Folded sheet trays leave an open square of 4 x 4 mm at each corner, where their 2 mm side walls stop short. Something must fill it so that the corner can be welded tight and leak-tested. Each machine has three air plenums of painted mild steel, 90 mm deep, and one condensate tray of stainless steel, 30 mm deep, which stays wet; above the tray's rim there is at least 70 mm of free height. With four corners each, that makes 1920 fillers a year.

A square bar of 4 x 4 mm fills the gap exactly and gives the welder a solid edge against both walls. That is easier to seal than two thin sheet edges meeting at a point.

The wet tray decides the material: stainless steel. The plenums could do with plain steel, but one kind of bar avoids mixing them up. To the plenums' mild steel it is welded with 309L filler, as plain steel filler would leave a brittle seam that may crack and leak.

One length also serves all. At 90 mm the bar matches the plenums' depth; in the tray it stands 60 mm above the rim, within the free height, and does no harm there. The part is sawn from stock bar and deburred, as its upper ends stand free in the tray where a hand can meet them. It needs no other work, which suits nearly two thousand a year.

CAD program (CadQuery, mm):

```python
"""Corner bar. One length closes the corners of the plenums and of the shallower drain pan"""

import cadquery as cq

SHEET = 2

WALL = 2 * SHEET  # side of the open corner square
PLENUM_DEPTH = 90

result = cq.Workplane("XY").rect(WALL, WALL).extrude(-PLENUM_DEPTH)
```
